The pedestal of a handling unit is welded from steel plate. This piece stands across its rear end and receives the setting screw. Datum: middle of the rear edge of the sole's 150 mm wide part, on the sole's top face.

- The sole is 9 mm thick. A groove 12 mm wide and 3.3 mm deep runs under its centre. Behind this piece the sole runs on for 47 mm as a lug 72 mm wide.
- Two legs stand lengthwise in front of this piece. Their outer faces are 146 mm apart. Their rear edges touch it only at the sole and lean forward from there, 9 mm clear of it at 30 mm up.
- An M12 screw lies on the centreline, 14 mm above the sole. It has 42 mm of thread for 20 mm of travel.
- A gauge tongue joins the rear face at y = 57 to 65, from 20 to 30 mm above the sole.

The screw pushes about 25 N. The piece must find its own place for welding. We build 40 a year.

Its neighbours ask for a plain strip: 146 mm to cover both legs, and 30 mm high to reach the top of the tongue. I take 12 mm S235, laser cut, which gives the M12 screw one diameter of thread and still fits the 42 mm that the screw offers.

A 20 mm wide tab drops 6 mm into a notch in the sole and sets the piece for welding. It sits 52 mm off centre. On the centreline it would break into the guide groove, because only 5.7 mm of the sole is left above it.

The M12 hole is drilled and tapped after welding, so that weld distortion does not tilt the thread against the screw. The piece is painted with the rest of the pedestal.

CAD program (CadQuery, mm):

```python
"""Web, drawn lying on its rear face: x runs across the pedestal (the brief's y), y up from the sole's top face, z forward."""

import cadquery as cq

M12 = (12, 1.75)

FOOT_T = 9
SETTING_Z = 32
SOLE_T = 9
SOLE_TOP = FOOT_T + SOLE_T
TAB_L = 20
TAB_H = 6
WEB_TAB_Y = -52
WEB_T = 12
WEB_H = 30
LEG_SPAN = 146
WEB_HOLES = [(0, SETTING_Z - SOLE_TOP)]  # over the sole's lug

result = (
    cq.Workplane("XY")
    .box(LEG_SPAN, WEB_H, WEB_T, centered=(True, False, False))
    .union(
        cq.Workplane("XY")
        .center(WEB_TAB_Y, 0)
        .rect(TAB_L, 2 * TAB_H)
        .extrude(WEB_T)
    )
    .faces(">Z")
    .workplane(origin=(0, 0, 0))
    .pushPoints(WEB_HOLES)
    .hole(M12[0])
)
```
